Under two motor pods of a spraying drone hangs a rod with a nozzle. It must swing 30° sideways for stowing and stay where it is put. Design the fixed half of that joint, 600 a year.

Datum is the pod's flat underside, below the motor's axis, with x along the arm. M3 threads are at y = ±21. Four motor screws at x = ±14, y = ±22 go in from below after the bracket; their heads, 7.6 mm across, stand 0.5 mm proud of the underside and must stay free. The pivot, an M5 bolt along x, lies 24 mm down. The rod's own half occupies x = 0.6 to 7.5 and comes up to 8 mm above the pivot, where flats on it need a face to stop against at both ends of the swing. From 10 mm below the pivot it widens to 19 mm round and passes under the fixed half. A friction washer, 15 mm across and 1.2 mm thick, sits between the halves, centred at x = 0. The bolt's head bears at x = -7.5.

Worst load is a 20 N knock on the nozzle, 269 mm below the pivot, from any side. Spray and rinsing water reach it.

The joint is a half lap: one cheek here, one on the rod, clamped by the bolt with the washer as brake. I mill the bracket from 6061-T6 and anodise it against the spray.

The cheek runs from x = -7.5 to -0.6, so it is 6.9 mm thick. It is 18 mm wide and rounded about the pivot, which gives the 15 mm washer full support and clears the wide part of the rod's half by 1 mm. A 20 N knock along the arm bends it with 5.4 N m. At the 5.1 mm bolt hole, its weakest section, that makes about 53 MPa.

Above the cheek the block widens to 15 mm and ends in a flat face 8 mm over the pivot. That face stops the rod plumb and at 30°, so no separate stop is needed.

The flange is 5 mm thick, 54 mm long and 19 mm wide. Its two 3.4 mm holes lie far enough from the block for a screw head and key. Its rounded ends clear the motor screws' heads by 1.4 mm.

CAD program (build123d, mm):

```python
"""Rod bracket."""

from build123d import *

SIDES = (1, -1)
CLEAR_M3 = 3.4
ROD_SCREW_Y = 21
ROD_FLANGE_T = 5
ROD_PIVOT_DROP = 24
ROD_BOLT_HOLE = 5.1
LAP_W, LAP_GAP, LAP_STOP, CHEEK_R = 15, 1.2, 8, 9  # the half lap of bracket and rod, from its pivot
HEAD_D = 19


def outline(points, plane=Plane.XY):
    """A closed outline; a third number rounds that corner."""
    area = sum(a[0] * b[1] - a[1] * b[0] for a, b in zip(points, [*points[1:], points[0]]))
    with BuildSketch(plane) as shape:
        Polygon(*[p[:2] for p in (points if area > 0 else points[::-1])], align=None)
        for x, y, *radius in points:
            if radius:
                fillet(shape.vertices().sort_by_distance((x, y, 0))[0], radius[0])
    return shape.sketch


def rod(d, start, end, end_d=None, mode=Mode.ADD):
    way = Vector(end) - Vector(start)
    plane = Plane(origin=start, z_dir=way)
    add(Solid.make_cone(d / 2, end_d / 2, way.length, plane) if end_d else Solid.make_cylinder(d / 2, way.length, plane), mode=mode)


def bore(d, start, end, end_d=None):
    rod(d, start, end, end_d, Mode.SUBTRACT)


def disc(d, low, high, at=((0, 0),), mode=Mode.ADD):
    with Locations(*[(x, y, (low + high) / 2) for x, y in at]):
        Cylinder(d / 2, high - low, mode=mode)


def holes(d, low, high, at=((0, 0),)):
    disc(d, low, high, at, Mode.SUBTRACT)


def block(x, y, z, radius=0, mode=Mode.ADD):
    corners = [(x[i], y[j], radius)[:3 if radius else 2] for i, j in ((0, 0), (1, 0), (1, 1), (0, 1))]
    extrude(outline(corners, Plane.XY.offset(z[0])), z[1] - z[0], mode=mode)


def span(size):
    return -size / 2, size / 2


cheek = (-LAP_W / 2, -LAP_GAP / 2)
with BuildPart() as part:
    with BuildSketch():
        SlotOverall(2 * ROD_SCREW_Y + 12, HEAD_D, rotation=90)
    extrude(amount=-ROD_FLANGE_T)
    block(span(LAP_W), span(2 * CHEEK_R), (LAP_STOP - ROD_PIVOT_DROP, 0))
    block(cheek, span(2 * CHEEK_R), (-ROD_PIVOT_DROP, 0))
    rod(2 * CHEEK_R, *[(x, 0, -ROD_PIVOT_DROP) for x in cheek])
    bore(ROD_BOLT_HOLE, *[(x, 0, -ROD_PIVOT_DROP) for x in cheek])
    holes(CLEAR_M3, -ROD_FLANGE_T, 0, [(0, s * ROD_SCREW_Y) for s in SIDES])

result = part.part
```
